Front half of a toy robot's head, 100,000 a year. x is from the middle, h above the floor, d forward of the seam.
- Back half: 2.6 mm tapping screws from behind, x ±21.5, h 265 and 222.6.
- Visor: fills a face 53.1 wide, h 223.8 to 259.6; 2.2 mm screws from inside at x ±13, h 263 and x ±14.5, h 222.3, on lugs whose front lies at d 13.1.
- Neck: 22 mm wide and 20 deep, front face at d 5, entering at h 217.2; its flange begins at h 218.7.
- Ears: 21 mm necks at x ±33.8, h 250, d 0, pointing 9° upward, with a 3 mm key.
- Crown button, 19.2 wide, stem 5.6 mm at x 0, d 0. Its hooks, x ±8.5 to ±10.7, catch at h 267. Its 8.2 mm collar must land at h 276.5.
- A hand may push the head with 70 N or thump the button.

Neck, ears and button all sit on the seam, so this shell only needs a part of each opening, and everything draws straight forward. I mould it in ABS with a 1.3 mm wall.

The chin has a notch 22.2 mm wide and 5.2 deep. Its wall closes under the neck's flange, so the head is held without a screw of its own. The ears' half holes have a keyway, which stops them turning.

Under the crown run two shelves. The lower one guides the stem with 0.25 mm of play a side, and the button's hooks snap under it. The upper one stops the collar at h 276.5, so a thump goes into the shell and not into whatever the stem presses. Outside, the button lies in a channel whose floor is 1.15 mm below the skin. A crest 1.3 mm high edges it, so from its rim it is 2.45 mm deep.

Four bosses take the back half's screws and enter its tubes by 1 mm, which lines up the seam. Four smaller ones end at d 13.1 and clamp the visor. A raised bezel, 0.9 mm high and 3.4 wide, frames the face.

CAD program (build123d, mm):

```python
"""Helmet front, drawn as it lies in its mould: x is the brief's x, y its h and z its d."""

import math
from bisect import bisect
from collections import namedtuple
from functools import cache
from itertools import accumulate
from build123d import *

WALL = 1.3
RIB = 1.2
GAP = 0.2  # between mouldings that don't bear on each other
DRAFT = 1.0
PIN_DRAFT = 0.7  # in bores, on pegs and on seats
SHUT_DRAFT = 3.2  # on the edges of a window, where core and cavity shut on each other
LEAN = math.tan(math.radians(1.5))  # the draft of a skin at its seam
LEAD_IN = 0.3
SKIRT = 2.5  # a skin runs on so far past its seam
HIGH = 48  # clear above every skin
Form = namedtuple("Form", "rows slope at", defaults=(0, (0, 0, 0)))  # slope: of its top face; at: x, y, turn


def halves(rows, **placed):
    """The forms of two mating halves, from rows (y, x0, x1, depth, fullness, other depth, other fullness)."""
    return [Form(tuple((*r[:3], *r[k:k + 2]) for r in rows), **placed) for k in (3, 5)]


def centred(rows):
    """Rows with x0 and x1, from rows that give a half width in their place."""
    return [(y, -half, half, *rest) for y, half, *rest in rows]


def both(corners):
    """A symmetric outline from its right half, listed upward."""
    return [*corners, *[(-x, *rest) for x, *rest in corners[::-1] if x]]


def flipped(corners):
    return [(-x, *rest) for x, *rest in corners[::-1]]


def box(x0, x1, y0, y1, r=0):
    return [(x0, y0, r), (x1, y0, r), (x1, y1, r), (x0, y1, r)]


def polar(centre, radius, angle):
    return (centre[0] + radius * math.cos(math.radians(angle)), centre[1] + radius * math.sin(math.radians(angle)))


FRONT, BACK = OUTER, INNER = 0, 1
RIGHT, LEFT = SIDES = -1, 1
Thread = namedtuple("Thread", "d head head_h pilot clear boss")
SHELL_SCREW = Thread(2.6, 4.9, 2.16, 2.15, 2.9, 5.6)
SMALL_SCREW = Thread(2.2, 4.2, 1.83, 1.8, 2.4, 4.6)
WELL_D, TUBE_D, SPIGOT = 5.4, 8.4, 1  # a head lies in a well; the boss opposite enters its tube by SPIGOT
WELL_LIP = (8, -60, 5)  # under the chin, a well opens where its wall is still 0.8 thick: depth, direction, reach
HEAD_Y, CHIN_Z = -5, 217.2
HELMET = halves(centred([
    (CHIN_Z, 21, 18.5, 0.62, 23, 0.62), (222, 28.3, 25, 0.66, 28.5, 0.62), (229, 34, 29, 0.68, 32.5, 0.62),
    (238, 36.7, 31, 0.68, 34.5, 0.62), (250, 36.2, 30.8, 0.66, 33.6, 0.62), (260, 33.6, 27.6, 0.64, 29, 0.62),
    (267, 29.8, 23.2, 0.62, 23.5, 0.6), (272, 24.3, 18.3, 0.58, 18.3, 0.58), (275.5, 17, 12.6, 0.56, 12.6, 0.56),
    (277.6, 8.5, 6.1, 0.55, 6.1, 0.55), (278.2, 2.5, 1.8, 0.55, 1.8, 0.55)]))
FACE, FACE_LEVEL = both([(0, 222.6, 60), (27.8, 228.3, 10), (23.8, 256.2, 4), (0, 261, 70)]), 21  # and the depth at which it has this size
BEZEL_W, BEZEL_H = 3.4, 0.9
CHIN = both([(19.5, 218.2), (18.5, 226)])
CREST = [both([(11.3, 261.5), (18, 277), (18, 283)]), both([(12.5, 264.5), (18, 277), (18, 283)])]
CREST_H, CREST_GROOVE = 1.3, (1.3, 0.4)  # the groove beside it: width, depth
CHANNEL_Z = (264, 267.3)  # where the crown button's channel ends, front and back
CHANNEL = [both([(8.2, CHANNEL_Z[FRONT]), (11.2, 283)]), both([(8.8, CHANNEL_Z[BACK]), (11.2, 283)])]
CHANNEL_DEPTH = 1.15
BUTTON_TRAVEL = 1.1
STEM_D = 5.6
STEM_COLLAR_D = 8.2
STEM_COLLAR_Z = 277.6
STEM_SHELF_Z = 267
SHELF_T = 1.5
SPRING_SEAT_Z = 272.4
HOOK_X = (8.5, 9.9, 10.7)
HOOK_HALF = 2.5
EAR_AT = (33.8, 250)
EAR_TILT = 9
EAR_NECK_R, EAR_FLANGE_R, EAR_KEY = 10.5, 12, 3
VISOR_BASE = 11.5
TAB_T = 1.6
HELMET_SCREWS = [(s * x, z) for x, z in ((21.5, 265), (21.5, 222.6)) for s in SIDES]
VISOR_SCREWS = [(s * x, z) for x, z in ((13, 263), (14.5, 222.3)) for s in SIDES]
SPEAKER_D, SPEAKER_T, SPEAKER_Z, SPEAKER_SEAT = 28, 2.4, 243, 22
SPEAKER_SCREWS = [polar((0, SPEAKER_Z), SPEAKER_D / 2 + 2.6, a) for a in (35, 215)]  # their washers clamp its rim
BOARD_T, KEY_AXIS = 1.2, 4  # a right-angle tact switch has its plunger so far above the board
LAMP_BOARD_Z = 249.5
LAMP_HOLES = [(s * 20.3, -4) for s in SIDES]
NECK_W = 22
NECK_DEPTH = 10
RUN = 0.25


def between(keys, rows, at):
    k = min(max(bisect(keys, at), 1), len(keys) - 1)
    t = (at - keys[k - 1]) / (keys[k] - keys[k - 1])
    return [a + (b - a) * t for a, b in zip(rows[k - 1], rows[k])]


def runs(rows):
    """The distance along a skin to each of its rows."""
    return [0, *accumulate(math.hypot(b[0] - a[0], max(abs(v - u) for u, v in zip(a[1:4], b[1:4]))) for a, b in zip(rows, rows[1:]))]


def faired(rows):
    """Close rows on curves that pass through the given ones and never overshoot them."""
    run = runs(rows)
    steps = [b - a for a, b in zip(run, run[1:])]
    rates = [[(v - u) / h for u, v in zip(a, b)] for a, b, h in zip(rows, rows[1:], steps)]
    slopes = [rates[0], *([2 * p * q / (p + q) if p * q > 0 else 0 for p, q in zip(a, b)] for a, b in zip(rates, rates[1:])), rates[-1]]
    fine = []
    for k, h in enumerate(steps):
        for t in (i / 12 for i in range(12)):
            weights = ((1 + 2 * t) * (1 - t) ** 2, t * (1 - t) ** 2 * h, t * t * (3 - 2 * t), t * t * (t - 1) * h)
            fine.append([sum(w * v for w, v in zip(weights, column)) for column in zip(rows[k], slopes[k], rows[k + 1], slopes[k + 1])])
    return [*fine, list(rows[-1])]


def inset_rows(rows, inset):
    """The rows of the surface that lies so far inside the given one (outside, if negative)."""
    heights, moved = [r[0] for r in rows], []
    low, high, pick = heights[0], heights[-1], min if inset > 0 else max
    for y, *_, full in rows:
        y += inset * (1 - 2 * (y - low) / (high - low))
        levels = [min(max(y + inset * math.sin(math.radians(a)), low), high) for a in range(-90, 91, 6)]
        near = [(between(heights, rows, v), math.copysign(math.sqrt(max(inset ** 2 - (v - y) ** 2, 0)), inset)) for v in levels]
        moved.append([y, -pick(-r[1] - c for r, c in near), pick(r[2] - c for r, c in near), pick(r[3] - c for r, c in near), full])
    return moved


def half_oval(y, x0, x1, depth, full, tilt):
    """One section of a skin; it leans in from the seam, and tilts along y."""
    foot = 0.3
    rise, reach, lead = 3 * full * (depth + foot), 1.5 * full * (x1 - x0), 20 * SKIRT
    points = [(x1 + LEAN * SKIRT, -SKIRT), (x1, -foot), ((x0 + x1) / 2, depth), (x0, -foot), (x0 - LEAN * SKIRT, -SKIRT)]
    ways = [(-lead * LEAN, lead), (-rise * LEAN, rise), (-reach, 0), (-rise * LEAN, -rise), (-lead * LEAN, -lead)]
    points = [Vector(x, y + tilt * z, z) for x, z in points]
    arch = Edge.make_spline(points, [Vector(x, tilt * z, z) for x, z in ways], parameters=[0, 0.04, 1.04, 2.04, 2.08], scale=False)
    return Wire([arch, Edge.make_line(points[-1], points[0])])


@cache
def skin(form, inset=0.0):
    """The half body of a form, or the one that lies so far inside it."""
    fine = inset_rows(faired(form.rows), inset) if inset else faired(form.rows)
    run, count = runs(fine), 22
    sections = []
    for i in range(count):
        row = between(run, fine, run[-1] * i / (count - 1))
        up = (row[0] - fine[0][0]) / (fine[-1][0] - fine[0][0])
        sections.append(half_oval(*row, math.tan(math.radians(PIN_DRAFT)) * (1 - 2 * up) - form.slope * up ** 3))
    return Solid.make_loft(sections).moved(Location((*form.at[:2], 0), form.at[2]))


def outline(corners, grow=0.0, z=0.0):
    """The wire round corners (x, y, radius), listed anticlockwise, grown all round."""
    points = [Vector(c[0], c[1], z) for c in corners]
    arcs = []
    for k, (corner, p) in enumerate(zip(corners, points)):
        into, out = (p - points[k - 1]).normalized(), (points[(k + 1) % len(points)] - p).normalized()
        turn = math.atan2(into.cross(out).Z, into.dot(out))
        outward = Vector(into.Y + out.Y, -into.X - out.X).normalized()
        p += outward * (grow / math.cos(turn / 2))
        radius = max(corner[2] + math.copysign(1, turn) * grow, 0.3) if len(corner) > 2 and corner[2] else 0
        back = radius * math.tan(abs(turn) / 2)
        arcs.append((p - into * back, p - outward * math.copysign(radius / math.cos(turn / 2) - radius, turn), p + out * back))
    edges = []
    for (start, middle, end), following in zip(arcs, [*arcs[1:], arcs[0]]):
        if (end - start).length:
            edges.append(Edge.make_three_point_arc(start, middle, end))
        edges.append(Edge.make_line(end, following[0]))
    return Wire(edges)


def stack(corners, steps):
    """An outline lofted through steps (z, growth)."""
    return Solid.make_loft([outline(corners, grow, z) for z, grow in steps], ruled=True)


def prism(corners, z0=-2 * SKIRT, z1=HIGH, draft=DRAFT, grow=0.0, level=0.0):
    """An outline drawn from z0 to z1. It has its size at z = level, and narrows upward (widens, with a negative draft)."""
    return stack(corners, [(z, grow - (z - level) * math.tan(math.radians(draft))) for z in (z0, z1)])


def cone(at, d, z0, z1, draft=PIN_DRAFT):
    """A round boss or bore that is d across at z0, and narrows toward z1 (widens, with a negative draft)."""
    plane = Plane((at[0], at[1], z0), x_dir=(0.6, 0.8, 0), z_dir=(0, 0, z1 - z0))
    if not draft:
        return Solid.make_cylinder(d / 2, abs(z1 - z0), plane)
    return Solid.make_cone(d / 2, d / 2 - abs(z1 - z0) * math.tan(math.radians(draft)), abs(z1 - z0), plane)


def bar(a, b, width):
    """The outline of a strip from a to b, with round ends."""
    way = (Vector(b) - Vector(a)).normalized() * (width / 2)
    side = Vector(-way.Y, way.X)
    return [(p.X, p.Y, 0.45 * width) for p in (Vector(a) - way - side, Vector(b) + way - side, Vector(b) + way + side, Vector(a) - way + side)]


def funnel(at, d, z, way=1, lead=LEAD_IN):
    """The lead-in at the mouth of a hole that runs from z upward (downward, if way is -1)."""
    return cone(at, d + 2 * lead + GAP, z - way * GAP / 2, z + way * (lead + GAP), 45)


def cut(*tools):
    add(list(tools), mode=Mode.SUBTRACT)


def rod(origin, way, d, length):
    """A plain cylinder that lies level."""
    return Solid.make_cylinder(d / 2, length, Plane(origin, x_dir=(0, 0, -1), z_dir=(*way, 0)))


AHEAD = Plane((0, 0, 0), x_dir=(0, 0, 1), z_dir=(-1, 0, 0))  # a view along x; no panel of this part is drawn in it


def spot(body, x, y, view=Plane.XY):
    """Where a line of sight meets a body: the point, and the normal there."""
    return body.find_intersection_points(Axis(view.from_local_coords((x, y, 4 * HIGH)), -view.z_dir))[0]


def bevel(form, corners, lift, width, grow=0.0, view=Plane.XY):
    """A column on an outline, that narrows by width while it rises by lift above the skin (widens, with a negative width)."""
    body, rings = skin(form).faces().sort_by(SortBy.AREA)[-1], [[], [], [], []]
    for edge in outline(corners, grow).edges():
        count, columns = max(round(edge.length / 7), 3), []
        for t in (i / count for i in range(count + 1)):
            p, way = edge @ t, edge % t
            point, normal = spot(body, max(p.X, -1) if view is AHEAD else p.X, p.Y, view)
            on, normal = Vector(p.X, p.Y, view.to_local_coords(point).Z), view.to_local_coords(normal)
            inward = Vector(-way.Y * normal.Z, way.X * normal.Z, way.Y * normal.X - way.X * normal.Y).normalized() * width
            foot, top = (on + (normal * lift + inward) * share for share in (-0.3, 1.25))
            taper = Vector(-way.Y, way.X) * math.copysign(LEAN / 2, width)
            columns.append((Vector(foot.X, foot.Y, 1) - taper * (foot.Z - 1), foot, top, Vector(top.X, top.Y, HIGH) + taper * (HIGH - top.Z)))
        for edges, points in zip(rings, zip(*columns)):
            edges.append(Edge.make_spline([view.from_local_coords(point) for point in points], parameters=list(range(count + 1))))
    return Solid.make_loft([Wire(edges) for edges in rings], ruled=True)


def panel(form, corners, lift, width, grow=0.0, view=Plane.XY):
    """A raised panel with bevelled edges, that follows the skin."""
    return skin(form, -lift) & bevel(form, corners, lift, width, grow, view)


def open_side(room, seam=0.0):
    """A room, with all that lies behind the seam."""
    middle = room.bounding_box().center()
    return room + Solid.make_box(220, 220, HIGH, Plane((middle.X - 110, middle.Y - 110, seam - HIGH)))


def rib(corners, tip=0.0):
    """A rib or shelf that stands from the wall down to its tip."""
    return prism(corners, tip, HIGH, -PIN_DRAFT, level=tip)


def notch(corners, depth):
    """A way through a wall or rib, open to the seam."""
    return prism(corners, -1, depth, PIN_DRAFT, level=depth)


def window(corners, depth, level=None):
    """A notch in an outer wall, where the cavity shuts on the core. It has its size at its floor, or at level."""
    return prism(corners, -1, depth, SHUT_DRAFT, level=depth if level is None else level)


def port(origin, way, d, length):
    """A round way out through a wall; the cavity shuts on its far end, which leans."""
    end = Plane(Vector(origin) + Vector(*way) * length, z_dir=(*way, math.tan(math.radians(SHUT_DRAFT))))
    return rod(origin, way, d, length + 1).split(end, Keep.BOTTOM)


def headroom(room, at, d=2):
    """How far a room reaches above a place."""
    return min(spot(room, *polar(at, d / 2, a))[0].Z for a in (0, 90, 180, 270))


def bosses(room, places, tip=-SPIGOT, thread=SHELL_SCREW, web=None):
    """Stands screw bosses in the room being built; their pilot holes are cored toward the wall. web: the way to a wall that they are tied to, mirrored where x is negative."""
    webs = [rib(bar(at, polar(at, 9, web if at[0] > 0 else 180 - web), RIB), max(tip, 0) + 1) for at in places if web is not None]
    cut(*[cone(at, thread.boss, tip, HIGH, -PIN_DRAFT) for at in places], *webs)
    add([cone(at, thread.pilot + 0.02, tip - 1, min(headroom(room, at) + 0.3, tip + 9 * thread.pilot), 0.6) for at in places])


def tubes(places, tip=None):
    """Stands the tubes of screw wells in the room being built: on a boss's spigot, or with their tips on what they clamp."""
    cut(*[cone(at, TUBE_D, tip or 0, HIGH, -PIN_DRAFT) for at in places])
    if tip is None:
        add([cone(at, SHELL_SCREW.boss + GAP, -1, SPIGOT, 0) + funnel(at, SHELL_SCREW.boss + GAP, 0) for at in places])


def well(at, floor=SPIGOT + WALL):
    """The well in which a screw's head lies, with its clearance hole."""
    return cone(at, WELL_D, floor, HIGH, -PIN_DRAFT) + cone(at, SHELL_SCREW.clear, -2 * SKIRT, floor + 1, 0)


@cache
def moulded(outside, inside, *half):
    with BuildPart() as part:
        add(outside(*half))
        cut(inside(*half))
    return part.part


def ear_facets(inset=0.0):
    """What is cut from each side of the helmet, so that the ear lies flat."""
    low, high = polar(EAR_AT, -26, 90 + EAR_TILT), polar(EAR_AT, 26, 90 + EAR_TILT)
    facet = [low, (low[0] + 12, low[1]), (low[0] + 12, high[1]), high]
    return [prism(corners, draft=-PIN_DRAFT, grow=inset) for corners in (facet, flipped(facet))]


def helmet_outside(half):
    form = HELMET[half]
    with BuildPart() as part:
        add(skin(form))
        wide, deep = CREST_GROOVE
        beside = bar(*[(x + wide / 2, z) for x, z in CREST[half][:2]], wide)
        cut(*[prism(corners, draft=-DRAFT) - skin(form, deep) for corners in (beside, flipped(beside))])
        add(skin(form, -CREST_H) & prism(CREST[half]))
        if half == FRONT:
            add(skin(form, -0.5) & prism(CHIN))
            add(panel(form, FACE, BEZEL_H, 1, BEZEL_W))
            cut(prism(FACE, VISOR_BASE + 4, draft=-PIN_DRAFT, level=FACE_LEVEL))
        else:
            cut(*[well(at) for at in HELMET_SCREWS])
            (depth, way, reach), at = WELL_LIP, HELMET_SCREWS[-1]
            lip = bar(polar(at, 1, way), polar(at, reach, way), WELL_D - 1)
            cut(*[prism(corners, depth, HIGH, -PIN_DRAFT, level=depth) for corners in (lip, flipped(lip))])
            grille = [(0, SPEAKER_Z), *[polar((0, SPEAKER_Z), r, 360 * k / n) for r, n in ((4.5, 6), (9, 12)) for k in range(n)]]
            cut(*[cone(at, 1.7, SPEAKER_SEAT + 3, HIGH, -PIN_DRAFT) for at in grille])
        cut(prism(CHANNEL[half], draft=-PIN_DRAFT) - skin(form, CHANNEL_DEPTH))
        cut(*ear_facets())
    return part.part


def helmet_inside(half):
    room = skin(HELMET[half], WALL).cut(*ear_facets(WALL))
    with BuildPart() as part:
        add(open_side(room))
        for s in SIDES:  # the ears' holes, with their keyways
            inner, key = polar(EAR_AT, -4, EAR_TILT), polar(EAR_AT, EAR_NECK_R, 90 + EAR_TILT)
            add(port((s * inner[0], inner[1], 0), polar((0, 0), 1, 90 - s * (90 - EAR_TILT)), 2 * EAR_NECK_R + GAP, 5))
            keyway = bar(polar(key, -1.5, EAR_TILT), polar(key, -0.5, EAR_TILT), 2 * (EAR_FLANGE_R - EAR_NECK_R) + 0.6)
            add(notch([(x, z) for x, z, _ in (keyway if s > 0 else flipped(keyway))], EAR_KEY / 2 + 0.1))
        reach = NECK_DEPTH + GAP + (HEAD_Y if half == FRONT else -HEAD_Y)
        add(window(box(-NECK_W / 2 - 0.1, NECK_W / 2 + 0.1, CHIN_Z - 1, CHIN_Z + 4), reach))
        cut(prism(CHANNEL[half], 0, draft=-PIN_DRAFT, grow=RIB) - skin(HELMET[half], CHANNEL_DEPTH + RIB))
        inner, outer, tip = HOOK_X
        shelf = box(-tip - RIB, tip + RIB, STEM_SHELF_Z + 0.04, STEM_SHELF_Z + SHELF_T)  # guides the button's stem, and takes its hooks
        landing = box(-7, 7, STEM_COLLAR_Z - BUTTON_TRAVEL - SHELF_T - GAP, STEM_COLLAR_Z)  # for the button's collar
        cut(rib(shelf), rib(landing))
        near, far = inner - (tip - outer) - GAP, tip + GAP
        ways = [box(near, outer + GAP, STEM_SHELF_Z - 1, STEM_SHELF_Z + SHELF_T + 1),
                [(near, SPRING_SEAT_Z), (far + 0.6, SPRING_SEAT_Z), (far + 0.6, STEM_COLLAR_Z - 1.8), (far, STEM_COLLAR_Z - 1.8), (far, STEM_COLLAR_Z + 1.5), (near, STEM_COLLAR_Z + 1.5)]]
        stem = rod((0, STEM_SHELF_Z - 1, 0), (0, 1), STEM_D + 2 * RUN, STEM_COLLAR_Z - STEM_SHELF_Z + 1) + rod((0, STEM_COLLAR_Z - BUTTON_TRAVEL, 0), (0, 1), STEM_COLLAR_D + 0.8, 3)
        add([stem, *[notch(corners, HOOK_HALF + 0.3) for way in ways for corners in (way, flipped(way))]])
        if half == FRONT:
            bosses(room, HELMET_SCREWS)
            bosses(room, VISOR_SCREWS, VISOR_BASE + TAB_T, SMALL_SCREW)
        else:
            tubes(HELMET_SCREWS)
            rim = SPEAKER_SEAT - SPEAKER_T
            cut(cone((0, SPEAKER_Z), SPEAKER_D + 2.8, rim, HIGH, -PIN_DRAFT) - cone((0, SPEAKER_Z), SPEAKER_D - 1.8, 0, HIGH + 1, DRAFT))
            bosses(room, SPEAKER_SCREWS, rim)
            add(cone((0, SPEAKER_Z), SPEAKER_D + 0.3, rim - 1, SPEAKER_SEAT))
            bosses(room, [(x, LAMP_BOARD_Z + z) for x, z in LAMP_HOLES], KEY_AXIS + BOARD_T, SMALL_SCREW)
    return part.part


result = moulded(helmet_outside, helmet_inside, FRONT)
```
